The cutter motor of a robotic mower must slide 10 mm downward to set the cutting height without tilting or letting in water, and this part carries it. From the motor's mounting face, shaft down, the motor (63 × 95 mm, 1.1 kg) rises above, a 1.6 mm seal lies below, then come a 25 × 2.5 mm pilot and four M5 screws on a 50 mm circle in 8 mm spacers, which also hold a blade guard underneath; with the part at its highest, a fixed drum of 74.25 mm bore, flared over its top 2 mm, surrounds it from 2 to 62 above the face, and an upright M6 screw 52 mm ahead of the axis moves it between stop nuts whose facing ends lie 63 and 88 above. A stone may push the guard sideways with 107 N; batteries stand 46 mm to each side, the place is damp, and 10,000 are made a year.

The fit in the drum decides the material. The cup is 74 mm across, so it has 0.25 mm of play over 58 mm and tilts at most 0.25°. That play is 0.34 % of the diameter, which a polyamide could use up by swelling in the damp. Glass-filled PBT hardly swells.

It is moulded as a deep cup, 92.6 mm high, with a 3 mm floor. The side wall tapers inside from 4.3 to about 3.4 mm for draft, while the outside stays straight to slide. A groove, 70 mm across at its floor, takes one O-ring; two slides form it.

An ear at 52 mm carries a brass M6 insert for the screw. It is 15 mm high, which between stops 25 mm apart leaves the 10 mm of travel, and a 4 mm web ties it to the wall. The floor's four holes are 8.2 mm, so the spacers pass and the plastic is not crushed by the screws.

CAD program (build123d, mm):

```python
"""Motor cup: z = 0 is the underside of its floor, 4.6 below the motor's mounting face, and -y is ahead.

Constants that end in _Z or _TOP are heights above the ground, with the cup at its highest.
"""

import math
from build123d import *

WALL = 3
CORE_DRAFT = 0.6  # of bosses, ribs and pins
RIB_T = 1.8
CUT_RANGE = 10
CUTTER_FACE_Z = 68
CUTTER_D = 63
CUTTER_PCD = 50
CUTTER_BOSS = 25
CUTTER_GASKET_FITTED = 1.6
CUP_Z, CUP_D, CUP_TOP = CUTTER_FACE_Z - CUTTER_GASKET_FITTED - WALL, 74, 156
DRUM_TOP = 130
EAR_REACH, EAR_Z, EAR_D, INSERT_D, INSERT_L = 52, DRUM_TOP + CUT_RANGE + 1, 16, 8, 12.7
RING_Z = 86
RING_D = 70
RING_GROOVE = 3.4
SPACER_D = 8
tan = lambda degrees: math.tan(math.radians(degrees))
UP = (0, 0, 1)


def cone(z0, d0, z1, d1, x=0, y=0):
    """A round boss, pin or hole along z, with its draft."""
    if z0 > z1:
        z0, d0, z1, d1 = z1, d1, z0, d0
    base = Plane((x, y, z0))
    return Solid.make_cylinder(d0 / 2, z1 - z0, base) if d0 == d1 else Solid.make_cone(d0 / 2, d1 / 2, z1 - z0, base)


def drafted(tip, d, root, x=0, y=0):
    """A boss or core pin that is d across at its tip and grows toward its root."""
    return cone(tip, d, root, d + 2 * abs(tip - root) * tan(CORE_DRAFT), x, y)


def turned(*outline):
    """A solid of revolution about z from (diameter, z) corners."""
    with BuildPart() as body:
        with BuildSketch(Plane.XZ):
            Polygon(*[(d / 2, z) for d, z in outline], align=None)
        revolve(axis=Axis.Z)
    return body.part


def rib(a, b, root, tip, thick=RIB_T):
    """A drafted web from a to b in plan, between two heights."""
    run = Vector(*b) - Vector(*a)
    with BuildPart() as web:
        with BuildSketch(Plane((*a, 0), x_dir=Vector(UP).cross(run), z_dir=run)):
            top = thick / 2 - abs(tip - root) * tan(CORE_DRAFT)
            corners = [(-thick / 2, root), (thick / 2, root), (top, tip), (-top, tip)]
            Polygon(*(corners if tip > root else corners[::-1]), align=None)
        extrude(amount=run.length, dir=run)
    return web.part


height, ear = CUP_TOP - CUP_Z, EAR_Z - CUP_Z
groove = [(d, RING_Z - CUP_Z + way * RING_GROOVE / 2) for d, way in ((CUP_D, -1), (RING_D, -1), (RING_D, 1), (CUP_D, 1))]
with BuildPart() as cup:
    add(turned((0, 0), (CUP_D - 2, 0), (CUP_D, 1.5), *groove, (CUP_D, height), (0, height)))
    with BuildSketch(Plane.XY.offset(ear)):  # ear for the height screw's brass insert
        with Locations((0, -EAR_REACH)):
            Circle(EAR_D / 2)
    extrude(amount=height - ear)
    add(rib((0, 1 - CUP_D / 2), (0, 5 - EAR_REACH), ear, height, 4))
    add([drafted(WALL, CUTTER_D + 2.4, height + 1), cone(-1, CUTTER_BOSS + 0.1, WALL + 1, CUTTER_BOSS + 0.1)], mode=Mode.SUBTRACT)
    add([cone(height - INSERT_L - 1, INSERT_D - 0.1, height + 1, INSERT_D + 0.06, 0, -EAR_REACH), cone(ear - 1, 6.3, height, 6.3, 0, -EAR_REACH)], mode=Mode.SUBTRACT)
    add([p * cone(-1, SPACER_D + 0.2, WALL + 0.5, SPACER_D + 0.2) for p in PolarLocations(CUTTER_PCD / 2, 4, 45).local_locations], mode=Mode.SUBTRACT)

result = cup.part
```
